Wanted: a 5-inch propeller for a racing quadcopter, the anticlockwise one as seen from above. We use 2,000 a year, before spares.

It sits on an 11 mm seat and over an M5 stud that rises 14.3 mm and has a 0.4 mm radius at its root. A lock nut with an 11.4 mm flange, 5.8 mm high, clamps it. From its axis, the next propeller's axis is 141.4 mm away and the body's side is 68.8 mm away. Nothing may hang below the seat's plane.

It must pull 9 N at 25,000 rpm. The motor gives 0.10 N m steadily and 0.125 in bursts. Pilots hit gates and grass with it, so it should bend before it shatters. Our moulding press won't fill walls thinner than 0.8 mm.

Polycarbonate bends in a strike where stiffer plastics shatter, and moulding repeats the blade shape for thousands. Three blades sweep 129 mm, which leaves 4 mm to the body and 12 to the next disc. The pitch is about 89 mm.

The press sets the section. Both edges are rounded at 0.8 mm, measured upright, and the blade near the tip is 1 mm thick. Thinner would fly better. I estimate 0.117 N m at full speed, so 9 N is for bursts. Square to the steep inner blade the edges are nearer 0.7 mm, and the first shots must show that they fill.

Spin is harmless: a 0.9 g blade centred at 30 mm pulls about 185 N, or 13 MPa over 14 mm² at the root.

The hub is 12.8 mm across and 7 mm high, with 0.5 degrees of draft. Six small pockets keep its wall even. The 5.1 mm bore has a 0.5 mm lead-in that clears the stud's root.

The model, in CadQuery:

```python
"""Propeller CCW."""

import cadquery as cq

HUB_D, HUB_H, HUB_BORE, HUB_DRAFT = 12.8, 7, 5.1, 0.5
HUB_POCKET_D, HUB_POCKET_AT, HUB_POCKET_DEPTH, HUB_LEAD_IN = 1.8, 4.5, 5, 0.5  # the lead-in clears the stub's root
BLADES, EDGE_T, CAMBER = 3, 0.8, 0.045  # both edges are round; they and the outer blade are the thinnest that the mould fills (0.3 and 0.5 would fly better)
BLADE = [(4, 3, 5, -2.8, 2.2, 2.8), (8, 4.6, 5.9, -4.4, 1.2, 2.4), (13, 6.3, 7, -6.2, 0.6, 1.9), (21, 7.4, 7.6, -7.2, 0.8, 1.5), (31, 7.6, 7.5, -5.9, 1.9, 1.3),
         (42, 6.9, 7, -4.3, 3.2, 1.2), (52, 5.3, 6.3, -3.7, 3.9, 1.1), (59, 3.3, 5.6, -3.3, 4.1, 1), (63, 1.3, 5, -2.9, 4.1, 1), (64.6, -0.3, 4.7, -2.3, 4.3, 0.8)]


def camber_point(row, f):
    """Between the blade's back and face, at the share f of the chord from the leading edge."""
    r, lead_y, lead_z, trail_y, trail_z, _ = row
    return cq.Vector(r, lead_y + (trail_y - lead_y) * f, lead_z + (trail_z - lead_z) * f + 4 * f * (1 - f) * CAMBER * (lead_y - trail_y))


def blade_section(row):
    """An aerofoil, thickest at 40% of its chord, with a round nose and a round trailing edge."""
    end, shares = EDGE_T / 2 / (row[1] - row[3]), [k / 6 for k in range(7)]
    halves = [cq.Vector(0, 0, (EDGE_T + (row[-1] - EDGE_T) * f ** 0.7 * (1 - f) / 0.32) / 2) for f in shares]
    back, face = ([camber_point(row, end + f * (1 - 2 * end)) + half * side for f, half in zip(shares, halves)] for side in (1, -1))
    return cq.Wire.assembleEdges([
        cq.Edge.makeSpline(back, parameters=shares),
        cq.Edge.makeThreePointArc(back[-1], camber_point(row, 1), face[-1]),
        cq.Edge.makeSpline(face[::-1], parameters=shares),
        cq.Edge.makeThreePointArc(face[0], camber_point(row, 0), back[0]),
    ])


def hub_pockets():
    """They keep the hub's wall even."""
    return (
        cq.Workplane("XY", origin=(0, 0, HUB_H))
        .polarArray(HUB_POCKET_AT, 30, 360, 2 * BLADES)
        .circle(HUB_POCKET_D / 2)
        .extrude(-HUB_POCKET_DEPTH, taper=2 * HUB_DRAFT)
    )


hollow = True

blade = cq.Workplane(obj=cq.Solid.makeLoft([blade_section(row) for row in BLADE]))

propeller = (
    cq.Workplane("XY")
    .circle(HUB_D / 2)
    .extrude(HUB_H, taper=HUB_DRAFT)
    .rotate((0, 0, 0), (0, 0, 1), 60)
)
for k in range(BLADES):
    propeller = propeller.union(blade.rotate((0, 0, 0), (0, 0, 1), k * 360 / BLADES))
if hollow:
    propeller = (
        propeller.cut(hub_pockets())
        .faces("<Z")
        .workplane(origin=(0, 0, 0))
        .cskHole(HUB_BORE, HUB_BORE + 2 * HUB_LEAD_IN, 90)
    )

result = propeller
```
